Riders' hands must be kept from two lift levers that swing either side of a box beam. This part forms the front, roof and back of their guard, between two flat side plates that stand 190 mm apart. Distances are from the levers' pivot. The lever tips sweep an arc of 750 mm radius and reach 195 mm behind it; a fixed stop reaches 351 mm ahead and 650 mm up. Lower down, the levers run forward to a cross tube 500 mm ahead; 430 mm ahead they rise to 330 mm, and the guard must end above them. The beam is 100 mm wide and 200 mm deep, its top is 570 mm above the pivot and falls rearward at 5 degrees, and a 73 mm actuator tube leaves to the rear above it, its top never above 735 mm. The guard stands in rain and mud and may be leaned on. One goes on each of 12 machines a year.

One strip of 2 mm S235, 190 mm wide, can wrap the sweep of the levers' upper ends with three bends, which is less welding than four separate walls. It is laser-cut flat and then bent.

The front wall stands 430 mm ahead of the pivot and the rear wall 220 mm behind it, 25 mm clear of the levers. The roof is at 765 mm, 15 mm above the tips. Between front wall and roof a slope passes over the stop, which needs less height than the levers do.

Both end walls are notched from below, 106 mm wide, to drop over the beam with 3 mm each side. The front notch ends just above the beam. The rear one goes up to 742 mm, because the actuator leaves there too. The 42 mm legs that remain reach about 30 mm below the beam; the front ones end 47 mm above the levers.

The rear notch alone doesn't keep hands out. Between the beam's top, 551 mm up at that wall, and the actuator tube's underside, 649 mm up at its lowest, it leaves a hole 106 mm wide and 98 mm high, and the levers come within 25 mm of it. The wall can't fill that hole itself, because the guard drops over the tube from above. So a closing plate of 2 mm steel goes behind the rear wall, 190 mm wide and reaching from 554 to 757 mm, with a slot for the tube 80 mm wide that starts at 643 mm and is open at the top. The plate slips in flat under the tube once the guard is on, and is then raised and screwed to the wall. The wall has four 3.8 mm holes for its 4.8 mm tapping screws, 564 and 747 mm up and 10 mm from the side edges, where the screws' tips pass beside the levers. The tube rises and falls by 11 mm as the levers swing, so there is a finger gap of up to 23 mm above it and one of up to 17 mm below it, which shuts to 6 mm and would trap a finger. A rubber flap under the upper two screws covers both. It is 3 mm thick and 190 mm wide, hangs down to 620 mm, ends above the lower two screws, and has a 70 mm hole for the tube, centred at 690 mm and slit open below so that it slips on. Plate and flap are pieces of their own. They are asked of the designer of the guard's side plates, and no machine may be delivered without them.

The model, in CadQuery:

```python
"""Lift guard top. Keeps hands from the lever and its stop. Its ends are notched for the backbone (the box beam) and the actuator.
x runs across, y to the rear and z up from the soil under the machine's front axle; the levers' pivot lies at y 2770, z 220."""

import math
import cadquery as cq

BACKBONE = (200, 100, 5)
PLATE = 10
SHEET = 2
LEVER = 700
LEVER_GAP = BACKBONE[1] + 2 * PLATE
LIFT_GUARD_SIDE = [(2340, 597), (2340, 850), (2560, 985), (2990, 985), (2990, 540)]  # inside of the hood over lever and stop
LIFT_GUARD_HALF, LIFT_GUARD_NOTCH, NOTCH_TOPS = LEVER_GAP / 2 + PLATE + 25, BACKBONE[1] + 6, (830, 962)  # a finger's room beside the lever
PILOT, CLOSING_SCREWS = 3.8, [(-85, 784), (85, 784), (-85, 967), (85, 967)]  # tapping screws of 4.8 hold the closing plate behind the rear wall

# outside of the hood, one sheet thickness out from the inside
(front, front_end), (_, eave), (ridge, roof), _, (rear, rear_end) = LIFT_GUARD_SIDE
slope = math.atan2(roof - eave, ridge - front)
OUTSIDE = [
    (front - SHEET, front_end),
    (front - SHEET, eave + SHEET * math.tan((math.pi / 2 - slope) / 2)),
    (ridge - SHEET * math.tan(slope / 2), roof + SHEET),
    (rear + SHEET, roof + SHEET),
    (rear + SHEET, rear_end),
]


def at_corners(corners):
    """A filter for the edges across the hood that run through corners in its side view."""
    return lambda e: any(math.hypot(e.Center().y - y, e.Center().z - z) < 0.1 for y, z in corners)


# the folded sheet, its bends of one thickness inside
top = (
    cq.Workplane("YZ")
    .workplane(offset=-LIFT_GUARD_HALF)
    .polyline(LIFT_GUARD_SIDE + OUTSIDE[::-1])
    .close()
    .extrude(2 * LIFT_GUARD_HALF)
)
top = top.edges("|X").filter(at_corners(LIFT_GUARD_SIDE[1:-1])).fillet(SHEET)
top = top.edges("|X").filter(at_corners(OUTSIDE[1:-1])).fillet(2 * SHEET)

# notches in the front and rear walls
for y, z in zip((front, rear), NOTCH_TOPS):
    notch = cq.Workplane("XY", origin=(0, y, z - LEVER)).box(
        LIFT_GUARD_NOTCH, 4 * SHEET, LEVER, centered=(True, True, False)
    )
    top = top.cut(notch)

# pilot holes in the rear wall
pilots = (
    cq.Workplane("XZ", origin=(0, rear, 0))
    .pushPoints(CLOSING_SCREWS)
    .circle(PILOT / 2)
    .extrude(2 * SHEET, both=True)
)

result = top.cut(pilots)
```
